We need the pin for a small steel door on a wall-mounted electrical box. Two hinges, 138 mm apart, carry a door of about 0.7 kg.

Take the plane where the two knuckles meet as zero, with the axis vertical. The fixed knuckle runs from -16.5 to 0 mm and has a 3.04 mm bore. The door's knuckle runs from 0 to 16.5 mm and has a 3.4 mm bore. Both are curled from 1.52 mm steel sheet and not welded shut, have bores bare of paint, and are 6 mm or more across outside. The pin goes in from above, stays put in the fixed knuckle and lets the door turn. Above the door's knuckle the way in is clear to 3 mm from the axis.

Worst load: someone leans on the open door's edge with 50 N, 184 mm from the axis. The pin also earths the door, so it must stay conductive indoors. We use 40,000 a year.

Leaning on the door puts 50 × 184/138 = 67 N sideways on each pin, and the door's own weight adds about 5 N. At 3.1 mm diameter the section is 7.5 mm², so the shear is only about 9 MPa. Bending counts for more: the pin stands out of the fixed knuckle, and 72 N at the middle of the door's knuckle, 8.25 mm up, makes 594 N·mm. Over a section modulus of 2.92 mm³ that is about 200 MPa. Drawn low-carbon wire yields at about 300 MPa, so it holds with a factor of about 1.5, but the pin must not be annealed. At 40,000 a year I head it cold from C10C wire, which wastes almost nothing, and zinc plate it so that it still conducts.

The 3.1 mm diameter serves both bores. It is 0.06 mm over the fixed one, which grips it, and leaves 0.3 mm of play in the door's. But a curled bore can vary by more than 0.06 mm, and a smooth shank would sit loose in a wide one. So a straight knurl, rolled on after heading, raises the shank to 3.2 mm in the fixed knuckle. It still bites in a bore that is 0.1 mm over size, and passes the door's bore with 0.2 mm to spare.

The knurl is 14 mm long and starts 0.8 mm below the plane where the knuckles meet, because in a wide bore the pin bends from there: 72 N at 9.05 mm makes 652 N·mm. Rolling sinks the grooves to about 3.0 mm, which leaves a section modulus of 2.65 mm³. That gives about 246 MPa, so such a pin holds with a factor of about 1.2.

The shank is 32 mm long. With the head 0.2 mm above the door's knuckle, so that it does not pinch, the shank sits 15.3 mm deep in the fixed one and ends 1.2 mm short of its lower edge. A 0.3 mm chamfer starts it into the tight bore. The head, 5 mm across and 0.8 mm high, cannot pass the 3.4 mm bore and stays within the knuckle's outline.

CAD program (build123d, mm):

```python
"""Hinge pin. z = 0 is the underside of its head, 16.7 mm above the plane where the knuckles meet."""

from build123d import *

PIN_D = 3.1
PIN_L = 32
PIN_HEAD = (5, 0.8)
KNURL_D, KNURL_L, KNURL_END = 3.2, 14, 0.5  # grips the fixed knuckle; starts this far above the pin's lower end
UP = (Align.CENTER, Align.CENTER, Align.MIN)


def plane(axis, at):
    """Sketch plane square to an axis. X: (y, z); Y: (x, z); Z: (x, y)."""
    return {"X": Plane.YZ.offset(at), "Y": Plane.XZ.offset(-at), "Z": Plane.XY.offset(at)}[axis]


def rounds(axis, reach, places, d, draft=0, mode=Mode.ADD):
    """Round bosses or holes, from one level on the axis to another."""
    start, end = (plane(axis, at) for at in reach)
    way = end.origin - start.origin
    with BuildSketch(*[Plane(start.from_local_coords(p), z_dir=way) for p in places]) as sketch:
        Circle(d / 2)
    extrude(sketch.sketch, way.length, taper=draft, mode=mode)


with BuildPart() as pin:
    rounds("Z", (0, -PIN_L), [(0, 0)], PIN_D)
    chamfer(pin.edges().sort_by(Axis.Z)[0], 0.3)
    with BuildSketch(plane("Z", KNURL_END - PIN_L)):  # ridges of the straight knurl, drawn without the grooves between
        with PolarLocations(0, 24):
            Polygon((KNURL_D / 2 - 0.15, -0.15), (KNURL_D / 2, 0), (KNURL_D / 2 - 0.15, 0.15), align=None)
    extrude(amount=KNURL_L)
    Cylinder(PIN_HEAD[0] / 2, PIN_HEAD[1], align=UP)

result = pin.part
```
